- The wrist body hangs on a robot's forearm and carries the drive that turns the tool.
- Datum: the pivot axis and the arm's mid-plane; x forward, y left, z up.
- Pivot: bearings 30210 (90 mm outside) with cones' backs at y ±139.75. The forearm's eye is 140 wide between them. The forearm, 134 wide, can lean forward over the wrist to 52° above level.
- Reducer: vertical axis at x 255, face at z -70, 190 mm pilot, M8 screws on a 208 mm circle. Its 184 mm gear and screws reach 40 mm above that face; a 50 mm cable tube rises through.
- Motor: 130 square, 110 mm pilot, four M8 on 145 mm, at x 255, y -140, face at z 5.
- Levelling rod: 50 mm pin at x 506, z 215, 50 mm grip, outer face y 126; 13 kN.
- 205 kg hangs on the reducer. 300 a year.

The forearm folds over the wrist, so the middle must stay open. I put the strength into two side walls and keep the gear case low between them. The motor's box stands on the right, outside the forearm's width.

The left wall is 40 mm thick and runs from the pivot up to the rod's lug, with windows and pockets where little force flows. The rod pulls 63 mm outside its middle, which bends the lug's neck to about 33 MPa. An 18 mm sloping brace ties this wall to the gear case. The right arm carries no rod and is 32 mm thick.

One A356 sand casting joins all this; cores form the gear room and motor bore. The foundry supplies it as T6.

The gear room is bored 190.1 mm wide and 42 mm deep, so one cut centres the reducer and clears the gear. Eleven reducer screws are used, because the twelfth would lie under the pinion. The ears start 6 mm from the forearm's eye.

CAD program (build123d, mm):

```python
"""Wrist."""

from collections import namedtuple
from functools import cache
from math import acos, atan2, cos, degrees, hypot, radians, sin, tan
from build123d import *

FRONT_LEVER, FRONT_ANGLE = 550, 23
WRIST_X = 255
DRAFT, STOCK, BLEND, LEAD_IN = 2, 4, 6, 0.8
EDGE_BREAK = 0.5  # on cut edges that a hand meets
SEAT_PLAY = 0.1  # a milled seat is this much wider than the bought unit that it takes
CUP_GRIP = 0.05
PITCH = {4: 0.7, 5: 0.8, 6: 1, 8: 1.25, 10: 1.5, 12: 1.75, 16: 2, 20: 2.5}
SUNK_HEAD = 8.96  # ISO 10642, M4
WAYS = {"+X": (1, 0, 0), "-X": (-1, 0, 0), "+Y": (0, 1, 0), "-Y": (0, -1, 0), "+Z": (0, 0, 1), "-Z": (0, 0, -1)}
CENTRE = [(0, 0)]
Cut = namedtuple("Cut", "kind way level spots d depth frame", defaults=[Pos()])


def polar(radius, angle, about=(0, 0)):
    return about[0] + radius * cos(radians(angle)), about[1] + radius * sin(radians(angle))


def circle_of(count, across, start=0, about=(0, 0), without=()):
    return [polar(across / 2, start + 360 * k / count, about) for k in range(count) if k not in without]


def facing(way, level, spot=(0, 0)):
    """The place on a face, with z pointing out of it."""
    point = list(spot)
    point.insert("XYZ".index(way[1]), level)
    return Plane(tuple(point), x_dir=(0, 1, 0) if way[1] == "X" else (1, 0, 0), z_dir=WAYS[way]).location


def mouths(cut, lift=0):
    return [cut.frame * facing(cut.way, cut.level, spot) * Pos(0, 0, lift) for spot in cut.spots]


def rim(way, level, spots, radius, parting=0):
    """The edge that facing leaves round a cast boss, which has that radius at the parting."""
    return Cut("rim", way, level, spots, 2 * (radius - abs(level - parting) * tan(radians(DRAFT))), 3 * EDGE_BREAK)


def both_sides(table):
    """A table for the left side, with its mirror image on the right."""
    return {f"{side} {name}": cut._replace(way=way, level=sign * cut.level)
            for side, way, sign in (("left", "+Y", 1), ("right", "-Y", -1)) for name, cut in table.items()}


FRONT = polar(FRONT_LEVER, FRONT_ANGLE)
Taper = namedtuple("Taper", "d D T B C roller count angle lean apex reach")
SMALL = Taper(35, 72, 18.25, 17, 15, 8.7, 17, 13.856, 11.931, -117.359, 129.395)  # 30207
MIDDLE = Taper(50, 90, 21.75, 20, 17, 9.4, 20, 15.996, 14.12, -127.99, 143.474)  # 30210
Cap = namedtuple("Cap", "bore outside thick circle")
WRIST_CAP = Cap(MIDDLE.D, 136, 4, 116)
LUG_T = 50
LUG_R = 56
ROD_TRACK = 50
WRIST_LUG_Y = 126
WRIST_EAR = (76, 165)
WRIST_EAR_R = 74
WRIST_CUP = 118
WRIST_SEAL = 80
Motor = namedtuple("Motor", "square pilot circle screw length cap shaft reach key end_screw socket")
WRIST_MOTOR = Motor(130, 110, 145, 8, 125, 44, 24, 45, (8, 7, 25), 8, 17)
Gears = namedtuple("Gears", "module pinion wheel face bore circle screw")
WRIST_GEARS = Gears(2, 50, 90, 20, 60, 76, 6)
WRIST_MOTOR_Z = 5
J4_AT = (WRIST_X, 0)
WRIST_MOTOR_AT = polar(WRIST_GEARS.module * (WRIST_GEARS.pinion + WRIST_GEARS.wheel) / 2, -90, J4_AT)
ORing = namedtuple("ORing", "bore cord")
WRIST_MOTOR_RING = ORing(116, 4)
GROOVE_WIDE, GROOVE_DEEP = 1.25, 0.8  # of the cord: squeezed 20%, groove filled to 79%
WRIST_FLOOR = -70
WRIST_DECK = -8
WRIST_SPIGOT = 190
WRIST_TUBE = 50
Clamp = namedtuple("Clamp", "bore half high grip screw")
ARM_CLAMP = Clamp(19, 18, 18, 26, 40)
WRIST_CLAMP_X = 170
WRIST_CLAMP_Z = 28


def turned(profile):
    """A body of revolution about z through (radius, z) points."""
    with BuildPart() as body:
        with BuildSketch(Plane.XZ):
            Polygon(*profile, align=None)
        revolve(axis=Axis.Z)
    return body.part


def pitch_of(cut):
    return 1 if cut.kind == "port" else PITCH[cut.d]


def drilled_depth(cut):
    """Drill and depth under a drilled, reamed or tapped hole."""
    if cut.kind in ("tap", "port"):
        return round(cut.d - pitch_of(cut) + 0.01, 1), cut.depth + 3 * pitch_of(cut)
    return round(cut.d - 0.3, 1) if cut.kind == "ream" else cut.d, cut.depth


def machine(table):
    """Cuts the faces, seats and holes of a table into the part that is being built."""
    tools = []
    for cut in table.values():
        r = cut.d / 2
        drill, deep = drilled_depth(cut)
        point = [(drill / 2, -deep), (0, -deep - drill / 2 * tan(radians(20)))]
        profile = {"face": [(r, 0), (r, cut.depth), (0, cut.depth)],
                   "tap": [(r, 0), (r, -cut.depth), (drill / 2, -cut.depth), *point],
                   "seat": [(r + LEAD_IN, 0), (r, -LEAD_IN), (r, -cut.depth), (0, -cut.depth)],
                   "sunk": [(SUNK_HEAD / 2, 0), (r, r - SUNK_HEAD / 2), *point],
                   "rim": [(r - EDGE_BREAK - 1, 1), (r - EDGE_BREAK + cut.depth, -cut.depth), (r - EDGE_BREAK + 2 * cut.depth + 1, 1)],
                   "drill": [(r, 0), *point]}.get("tap" if cut.kind == "port" else cut.kind, [(r, 0), (r, -cut.depth), (0, -cut.depth)])
        tool = turned(profile if cut.kind == "rim" else [(0, 0), *profile])
        tools += [place * tool for place in mouths(cut)]
    add(tools, mode=Mode.SUBTRACT)


def ring(bore, outside, low, high):
    return turned([(bore / 2, low), (outside / 2, low), (outside / 2, high), (bore / 2, high)])


def groove(seal, way, level, spot=(0, 0)):
    """Cuts an O-ring's groove into a face of the part that is being built."""
    add(facing(way, level, spot) * ring(seal.bore, seal.bore + 2 * GROOVE_WIDE * seal.cord, -GROOVE_DEEP * seal.cord, 0), mode=Mode.SUBTRACT)


def grease_port(way, level, spot, wall):
    """The inlet of a grease room, or its outlet on the far side of the reducer."""
    return {"grease port": Cut("port", way, level, [spot], 10, 11), "grease way": Cut("drill", way, level - 11 * sum(WAYS[way]), [spot], 7, wall - 10.8)}


def cap_threads(cap, way, level, *spots):
    return Cut("tap", way, level, [hole for spot in spots for hole in circle_of(3, cap.circle, about=spot)], 4, 10)


def side_plane(y):
    return Plane.XZ.offset(-y)


def band(circles, plane=Plane.XY):
    """The outline that runs anticlockwise round circles (u, v, radius); a negative radius is a hollow."""
    normals = [degrees(atan2(b[1] - a[1], b[0] - a[0]) - acos((a[2] - b[2]) / hypot(b[0] - a[0], b[1] - a[1])))
               for a, b in zip(circles, circles[1:] + circles[:1])]
    with BuildSketch(plane) as sketch:
        with BuildLine():
            for k, (here, ahead) in enumerate(zip(circles, circles[1:] + circles[:1])):
                come, go = normals[k - 1], normals[k]
                sweep_angle = (go - come) % 360 if here[2] > 0 else -((come - go) % 360)
                ThreePointArc(*[polar(here[2], come + sweep_angle * f, here) for f in (0, 0.5, 1)])
                Line(polar(here[2], go, here), polar(ahead[2], go, ahead))
        make_face()
    return sketch.sketch


def wing(circles, start, end, edge):
    """A cast plate that rises with draft from y = start to y = end, where its edge is rounded."""
    with BuildPart() as body:
        extrude(band(circles), abs(end - start), taper=DRAFT)
        fillet(body.faces().sort_by(Axis.Z)[-1].edges(), edge)
        if end > start:
            mirror(about=Plane.XY, mode=Mode.REPLACE)
    return side_plane(start) * body.part


def slab(circles, y0, y1, edge):
    """A cast plate between y0 and y1, parted in its middle."""
    with BuildPart() as body:
        for y in (y0, y1):
            add(wing(circles, (y0 + y1) / 2, y, edge))
    return body.part


def drum(radius, low, high, parting, edge=3):
    """A cast boss about z, with draft both ways from the parting."""
    levels = [low, parting, high] if low < parting < high else [low, high]
    widest = min(max(parting, low), high)
    with BuildPart() as body:
        with BuildSketch(Plane.XZ) as half:
            Polygon((0, low), *[(radius - abs(z - widest) * tan(radians(DRAFT)), z) for z in levels], (0, high), align=None)
            fillet([v for v in half.vertices() if v.X > 1 and abs(v.Y - parting) > 0.1], edge)
        revolve(axis=Axis.Z)
    return body.part


def boss(spot, radius, y0, y1, parting, edge=3):
    return facing("+Y", 0, spot) * drum(radius, y0, y1, parting, edge)


def cross_bar(spot, d, y0, y1):
    return Solid.make_cylinder(d / 2, y1 - y0, Plane(facing("+Y", y0, spot)))


def slot(circles, y0, y1):
    with BuildPart() as plug:
        extrude(band(circles, side_plane(y0)), y1 - y0, dir=WAYS["+Y"])
    return plug.part


def ear_cuts(spot, radius, ear, bearing, cup, seal):
    return both_sides({"ear face": Cut("face", "+Y", ear[1], [spot], 2 * radius + 6, STOCK + 1),
                       "cup seat": Cut("seat", "+Y", ear[1], [spot], bearing.D - CUP_GRIP, ear[1] - cup),
                       "seal seat": Cut("seat", "+Y", cup, [spot], seal, cup - ear[0] + 1)})


WRIST_SCREWS = circle_of(12, 208, without=(9,))  # none under the pinion
WRIST_MID = WRIST_LUG_Y - LUG_T / 2
TETHER, TETHER_ANGLE = 60, 225  # the screw that keeps the rotary union's case from turning
WRIST_CUTS = {
    "reducer face": Cut("face", "-Z", WRIST_FLOOR, [J4_AT], 700, STOCK + 1),
    "gear room": Cut("seat", "-Z", WRIST_FLOOR, [J4_AT], WRIST_SPIGOT + SEAT_PLAY, 42),
    "reducer threads": Cut("tap", "-Z", WRIST_FLOOR, [(WRIST_X + x, y) for x, y in WRIST_SCREWS], 8, 18),
    "motor face": Cut("face", "+Z", WRIST_MOTOR_Z, [WRIST_MOTOR_AT], 190, STOCK + 1),
    "seal face": Cut("face", "+Z", WRIST_DECK, [J4_AT], 84, STOCK),
    "clamp seat": Cut("face", "+Z", WRIST_CLAMP_Z, [(WRIST_CLAMP_X, 0)], 70, STOCK + 1),
    "seal seat": Cut("seat", "+Z", WRIST_DECK, [J4_AT], SMALL.D, 9),
    "tube way": Cut("bore", "+Z", WRIST_DECK - 9, [J4_AT], WRIST_TUBE + 4, 15),
    "motor pilot": Cut("seat", "+Z", WRIST_MOTOR_Z, [WRIST_MOTOR_AT], WRIST_MOTOR.pilot, 65),
    **grease_port("+Z", WRIST_DECK + 2, (WRIST_X + 40, 45), 24),
    "tether thread": Cut("tap", "+Z", WRIST_DECK + 2, [polar(TETHER, TETHER_ANGLE, J4_AT)], 6, 12),
    "zero hole": Cut("ream", "-X", WRIST_X - 118, [(0, -30)], 6, 12),  # a gauge with two pins enters this and the tool flange's at zero
    "motor threads": Cut("tap", "+Z", WRIST_MOTOR_Z, circle_of(4, WRIST_MOTOR.circle, 45, WRIST_MOTOR_AT), 8, 20),
    "clamp threads": Cut("tap", "+Z", WRIST_CLAMP_Z, [(WRIST_CLAMP_X, s * ARM_CLAMP.half) for s in (-1, 1)], 6, 16),
    **ear_cuts((0, 0), WRIST_EAR_R, WRIST_EAR, MIDDLE, WRIST_CUP, WRIST_SEAL),
    **both_sides({"cap threads": cap_threads(WRIST_CAP, "+Y", WRIST_EAR[1], (0, 0)), "ear rim": rim("+Y", WRIST_EAR[1], CENTRE, WRIST_EAR_R, WRIST_MID)}),
    "lug rim": rim("+Y", WRIST_LUG_Y, [FRONT], LUG_R, WRIST_MID),
    "lug face": Cut("face", "+Y", WRIST_LUG_Y, [FRONT], 2 * LUG_R + 6, STOCK + 1),
    "lug bore": Cut("seat", "+Y", WRIST_LUG_Y, [FRONT], ROD_TRACK, LUG_T + 1),
}
BRACE, BRACE_T = Plane((338, 0, -30), x_dir=(0, 1, 0), z_dir=(cos(radians(32)), 0, -sin(radians(32)))), 18


def brace_window():
    with BuildPart() as plug:
        extrude(band([(25, 52, 9), (60, 52, 9), (60, 112, 9)], BRACE), BRACE_T, dir=BRACE.z_dir)
    return plug.part


@cache
def wrist_casting():
    floor = WRIST_FLOOR - STOCK
    with BuildPart() as casting:
        # side frame that carries the levelling lug, with its two windows and three pockets
        add(slab([(0, 0, 64), (345, -44, 22), (*FRONT, LUG_R - 6), (95, 215, -150)], WRIST_MID - 20, WRIST_MID + 20, 6))
        for opening in ([(195, 52, 9), (285, 55, 12), (285, 102, 12)], [(355, 55, 12), (385, 55, 12), (452, 155, 10), (425, 180, 10), (355, 142, 12)]):
            add(slot(opening, WRIST_MID - 30, WRIST_MID + 30), mode=Mode.SUBTRACT)
        for x0, x1 in ((100, 180), (220, 262), (302, 338)):
            add(wing([(x0, -38, 12), (x1, -38, 12), (x1, 14, 12), (x0, 14, 12)], WRIST_MID + 21, WRIST_MID + 7, 5), mode=Mode.SUBTRACT)
        add(slab([(0, 0, 62), (215, -46, 20), (215, -22, 20), (130, 90, -80)], -WRIST_MID - 16, -WRIST_MID + 16, 6))  # right arm
        add(boss((0, 0), WRIST_EAR_R, WRIST_EAR[0], WRIST_EAR[1] + STOCK, WRIST_MID))
        fillet(casting.edges(Select.NEW), BLEND)
        add(boss((0, 0), WRIST_EAR_R, -WRIST_EAR[1] - STOCK, -WRIST_EAR[0], -WRIST_MID))
        fillet(casting.edges(Select.NEW), BLEND)
        add(boss(FRONT, LUG_R, WRIST_LUG_Y - LUG_T - 2, WRIST_LUG_Y + STOCK, WRIST_MID))
        fillet(casting.edges(Select.NEW), BLEND)
        with Locations(J4_AT):
            add(drum(119, floor, WRIST_DECK + 2, floor, 8))  # gear case
            fillet(casting.edges(Select.NEW), BLEND / 2)
        with BuildSketch(Plane.XY.offset(floor)), Locations(WRIST_MOTOR_AT):
            RectangleRounded(WRIST_MOTOR.square + 6, WRIST_MOTOR.square + 6, 18)
        extrude(amount=WRIST_MOTOR_Z + STOCK - floor, taper=DRAFT)
        extrude(band([(-25, 0, 10), (85, 0, 10), (85, 215, 10)], BRACE), BRACE_T, dir=BRACE.z_dir)  # front brace
        add(brace_window(), mode=Mode.SUBTRACT)
        with BuildSketch(Plane.XY.offset(WRIST_DECK - 6)), Locations((WRIST_CLAMP_X, 0)):
            RectangleRounded(30, 60, 10)
        extrude(amount=WRIST_CLAMP_Z + STOCK - WRIST_DECK + 6, taper=DRAFT)
        fillet(casting.edges(Select.NEW), 4)
        add(cross_bar(FRONT, 70, 60, WRIST_LUG_Y - LUG_T), mode=Mode.SUBTRACT)  # room for the pin's head
        with Locations(J4_AT):
            add(drum(WRIST_SPIGOT / 2 - 5, floor - 1, WRIST_FLOOR + 38, floor - 1), mode=Mode.SUBTRACT)
        with Locations(WRIST_MOTOR_AT):
            add(drum(WRIST_MOTOR.pilot / 2 - 5, WRIST_MOTOR_Z - 61, WRIST_MOTOR_Z + 10, WRIST_MOTOR_Z + 10), mode=Mode.SUBTRACT)
    return casting.part


with BuildPart() as wrist:
    add(wrist_casting())
    machine(WRIST_CUTS)
    groove(WRIST_MOTOR_RING, "+Z", WRIST_MOTOR_Z, WRIST_MOTOR_AT)

result = wrist.part
```
